This part closes one side of a rover's steel tub and carries two wheel bearings and a drive bearing. Datum: x from mid-length, z from the ground, in mm.

- Covers the floor's edge. Floor underside: z 143 to x ±216; 112 from ±346 to ±481; 222 at ±551.
- 20 mm square tubes cross at x ±204, z 154.5, and at x 532 and -542 with their tops at z 366.
- Wheel bearings: x ±422, z 210, each sliding 8 outward. Collar 36, M10 bolts on an 83 square, 7.5 kN.
- Drive bearing: x 0, z 317. Spigot 19, four M6 on a 48 circle, 3.1 kN; in line with a gearbox in the finished tub.
- Air passes above z 350 from x ±62 to ±296.
- A liner behind covers x ±53 to ±312 above z 192; M4 at x ±302, z 336.
- Wet outdoor use. Ten a year.

Everything here lies in one plane, so the part is a flat laser-cut plate in 3 mm S235, which welds to the floor and tubes. The drive bearing's spigot presses on the hole with 3100/(19 x 3.04) = 54 MPa, which mild steel bears easily.

The lower edge follows the floor. Notches with 0.1 mm of play drop over the floor tubes and locate the plate in the weld jig. The top corners are stepped for the end tubes. The front one fits as closely, but the rear one stands 9 mm clear of its step's upright edge, so the jig sets it and the plate is welded to its underside. Each axle gets a 45 mm slot with 8 mm of travel, and its four bolt holes are slots of the same travel.

Welding will pull the plate, so the spigot hole is cut at 18 mm and reamed to 19 afterwards, in line with the gearbox's seat. Cut at 19, it would leave the reamer nothing to true. The 1 mm lets the hole's centre move by 0.5 mm, and the M6 holes round it are 7 mm to follow. The top edge dips to z 350 between x 62 and 296 on both halves for the air.

Ten hexagons, 52 mm across flats, take out about 0.56 kg where the liner covers the openings. The plate has no drain hole: the floor has drains of its own, and a hole beside the hexagons, at z 243, would lie nearly 100 mm above it. Powder coat goes on after welding and reaming, with the spigot hole plugged, since a coat in it would shut out the spigot.

CAD program (FreeCAD, mm):

```python
"""Side plate, drawn flat: y is the height above the ground, and the thickness runs along z, with the outer face at z = PLATE_T."""

import math
import FreeCAD as App
import Part
from FreeCAD import Vector

TYRE_R = 210
AXLE_Z = TYRE_R
CENTRES = 435.1  # from drive shaft to axle: what the 76 links of a new drive chain span
TAKE_UP = 8  # both runs of the chain pull in turn, so neither has an idler: each axle slides out in slots, which takes up a link
DRIVE_RISE = 107
DRIVE_Z = AXLE_Z + DRIVE_RISE
AXLE_X = math.sqrt(CENTRES**2 - DRIVE_RISE**2)
PLATE_T = 3.04
FLOOR_T = 1.52
PLATE_TOP = 366
TUB_X = 551
BELLY_Z, BELLY_X = 143, 216  # the raised middle of the floor
KEEL_Z, KEEL_X0, KEEL_X1 = 112, 346, 481  # the floor under the axles
CHIN_Z = 222
SCALLOP_X0, SCALLOP_X1, SCALLOP_Z = 62, 296, 350  # the plate's top edge under the vents
HEX_FLATS, HEX_PITCH, HEX_X, HEX_Z = 52, 65, 149, 231
LINER_SCREW_X, LINER_SCREW_Z = 302, 336
TUBE = 20
FLOOR_TUBE_X, END_TUBE_X = 204, TUB_X - FLOOR_T - TUBE / 2
FLOOR_TUBE_Z = BELLY_Z + FLOOR_T + TUBE / 2
LEAD_GAP = 7  # the front end tube stands back from the nose, to let the range sensors' leads by
TUBE_STEP_X = END_TUBE_X - LEAD_GAP - TUBE / 2
AXLE_HOLE = 45
FIT = 0.1  # between laser-cut edges and what is welded to them
CLEAR = {3: 3.4, 4: 4.5, 5: 5.5, 6: 6.6, 8: 9, 10: 11, 12: 13}
COARSE = {6: 7, 8: 10}  # clearance holes that take up a weldment's scatter
UNIT_BOLTS = 83
HOUSING_BOLTS = 48
SPIGOT_HOLE = 18  # as cut; reamed to 19 after welding, in line with the gearbox's seat
SIDES = (1, -1)


def polar(radius, degrees):
    angle = math.radians(degrees)
    return Vector(radius * math.cos(angle), radius * math.sin(angle), 0)


def both(points):
    """A half outline, followed by its mirror image in x."""
    return [*points, *[(-x, *rest) for x, *rest in reversed(points)]]


def grid(size, centre=(0, 0)):
    return [(centre[0] + i * size[0] / 2, centre[1] + j * size[1] / 2) for i in SIDES for j in SIDES]


def outline(points):
    """A face inside the corners (x, y) or (x, y, radius)."""
    corners = [Vector(p[0], p[1], 0) for p in points]
    bends = []
    for i, (x, y, *radius) in enumerate(points):
        corner = corners[i]
        if not radius:
            bends.append([corner])
            continue
        r = radius[0]
        back = (corners[i - 1] - corner).normalize()
        ahead = (corners[(i + 1) % len(corners)] - corner).normalize()
        half = back.getAngle(ahead) / 2
        inward = (back + ahead).normalize()
        setback = r / math.tan(half)
        bends.append([corner + back * setback, corner + inward * (r / math.sin(half) - r), corner + ahead * setback])
    edges = []
    for i, bend in enumerate(bends):
        edges.append(Part.LineSegment(bends[i - 1][-1], bend[0]).toShape())
        if len(bend) == 3:
            edges.append(Part.Arc(*bend).toShape())
    return Part.Face(Part.Wire(edges))


def slot(x, y, length, d):
    """A face along x, with its round ends' centres length apart."""
    x0, x1, r = x - length / 2, x + length / 2, d / 2
    return Part.Face(Part.Wire([
        Part.LineSegment(Vector(x0, y - r, 0), Vector(x1, y - r, 0)).toShape(),
        Part.Arc(Vector(x1, y - r, 0), Vector(x1 + r, y, 0), Vector(x1, y + r, 0)).toShape(),
        Part.LineSegment(Vector(x1, y + r, 0), Vector(x0, y + r, 0)).toShape(),
        Part.Arc(Vector(x0, y + r, 0), Vector(x0 - r, y, 0), Vector(x0, y - r, 0)).toShape(),
    ]))


AXLE_SLOTS = [(way * (AXLE_X + TAKE_UP / 2), AXLE_Z) for way in SIDES]
HOUSING_HOLES = [(p.x, DRIVE_Z + p.y) for p in (polar(HOUSING_BOLTS / 2, 90 * k) for k in range(4))]
LINER_HOLES = [(way * LINER_SCREW_X, LINER_SCREW_Z) for way in SIDES]


def axle_slots(d):
    """For both axles of a side, and the four bolts of each bearing."""
    slots = []
    for centre in AXLE_SLOTS:
        slots.append(slot(*centre, TAKE_UP, d))
        slots += [slot(x, y, TAKE_UP, CLEAR[10]) for x, y in grid((UNIT_BOLTS, UNIT_BOLTS), centre)]
    return slots


notch = TUBE / 2 + FIT
row = HEX_PITCH * math.cos(math.radians(30))
thickness = Vector(0, 0, PLATE_T)

plate = outline(both([
    (FLOOR_TUBE_X - notch, BELLY_Z), (FLOOR_TUBE_X - notch, FLOOR_TUBE_Z + TUBE / 2), (FLOOR_TUBE_X + notch, FLOOR_TUBE_Z + TUBE / 2), (FLOOR_TUBE_X + notch, BELLY_Z),
    (BELLY_X, BELLY_Z), (KEEL_X0, KEEL_Z), (KEEL_X1, KEEL_Z, 3), (TUB_X, CHIN_Z, 3), (TUB_X, PLATE_TOP - TUBE, 1), (TUBE_STEP_X - FIT, PLATE_TOP - TUBE), (TUBE_STEP_X - FIT, PLATE_TOP, 1),
    (SCALLOP_X1 + 16, PLATE_TOP, 5), (SCALLOP_X1, SCALLOP_Z, 5), (SCALLOP_X0, SCALLOP_Z, 5), (SCALLOP_X0 - 16, PLATE_TOP, 5)])).extrude(thickness)

lower = [(HEX_X + k * HEX_PITCH, HEX_Z) for k in (-1, 0, 1)]
upper = [(HEX_X + k * HEX_PITCH / 2, HEX_Z + row) for k in SIDES]
hexagon = [polar(HEX_FLATS / 2 / math.cos(math.radians(30)), 30 + 60 * k) for k in range(6)]
holes = [outline([(x + p.x, y + p.y) for p in hexagon]).extrude(thickness) for x, y in both(lower + upper)]
holes += [face.extrude(thickness) for face in axle_slots(AXLE_HOLE)]
for places, d in (([(0, DRIVE_Z)], SPIGOT_HOLE), (HOUSING_HOLES, COARSE[6]), (LINER_HOLES, CLEAR[4])):
    holes += [Part.makeCylinder(d / 2, PLATE_T, Vector(x, y, 0)) for x, y in places]

result = plate.cut(holes)
Part.show(result)
```
